- Job: shut in the roller strips at each end of a gripper finger, and push a strip back if it has crept.
- Datum: finger's centre and underside; mm.
- Finger end face: 28 wide, 10.5 high, with M2 threads at y ±10.5, z 4.5. A tunnel 15.2 wide and 5.8 high runs through it.
- Rail in that tunnel: 14 wide, top at z 5.5; it must never be touched.
- Roller strips: centred at y ±7.3, z 2.75, reaching out to y ±9.3.
- When closed, the plates of the two fingers meet face to face. When open, the outer plate meets a screw head 4.5 wide, between z 5.5 and 8.
- Nothing may stand above the jaw face at z 10.5.
- 6,000 a year, indoors.

At 6,000 a year this should be a flat blank: 304 stainless, 1.5 mm, cut by laser, with two holes drilled and countersunk in a jig.

The outline is 27.6 x 10.1 mm, 0.2 inside the finger's edges all round, so a small error in fitting doesn't stand proud of the jaw face. The cut-out clears the rail by 0.3 mm at the sides and top. At the sides that is closer than the finger's own tunnel, so the plate covers the outer half of each strip and stops it.

Above the cut-out the plate overlaps the stop screw's head by 2.2 mm, with the finger's roof behind it to take the push. The M2 heads must lie flush, because the plates meet when the gripper closes. Their countersinks are 4.5 mm across and about 1 mm deep, which the 1.5 mm sheet just accommodates.

The model, in CadQuery:

```python
"""End plate. Closes the finger's raceways, and sets the roller strips back in place at each full stroke.

Drawn flat: x and y here are the brief's y and z, and z = 0 lies on the finger's end face.
RAIL_Z and FINGER_Z are heights above the gripper's back face.
"""

import cadquery as cq

CLEAR = {2: 2.4, 2.5: 2.9, 3: 3.4, 4: 4.5}  # ISO 273 clearance holes
RAIL_Z = 101
RAIL_W = 14
RAIL_H = 10
FINGER_W = 28
FINGER_H = 10.5
FINGER_Z = 105.5
END_T, END_INSET = 1.5, 0.2
ROOF_GAP = 0.3
END_GAP = 0.3
END_SCREW_Y = 10.5
END_SCREW_Z = 4.5
SINK_D = 4.5
ARCH_H = RAIL_Z + RAIL_H + ROOF_GAP - FINGER_Z

arch = cq.Workplane("XY").box(
    RAIL_W + 2 * END_GAP, ARCH_H - ROOF_GAP + END_GAP, END_T, centered=(True, False, False)
)

plate = (
    cq.Workplane("XY")
    .moveTo(0, FINGER_H / 2)
    .rect(FINGER_W - 2 * END_INSET, FINGER_H - 2 * END_INSET)
    .extrude(END_T)
    .edges("|Z")
    .fillet(0.5)
    .cut(arch)
    .faces(">Z")
    .workplane(origin=(0, 0, END_T))
    .pushPoints([(-END_SCREW_Y, END_SCREW_Z), (END_SCREW_Y, END_SCREW_Z)])
    .cskHole(CLEAR[2], SINK_D, 90)
)

result = plate
```
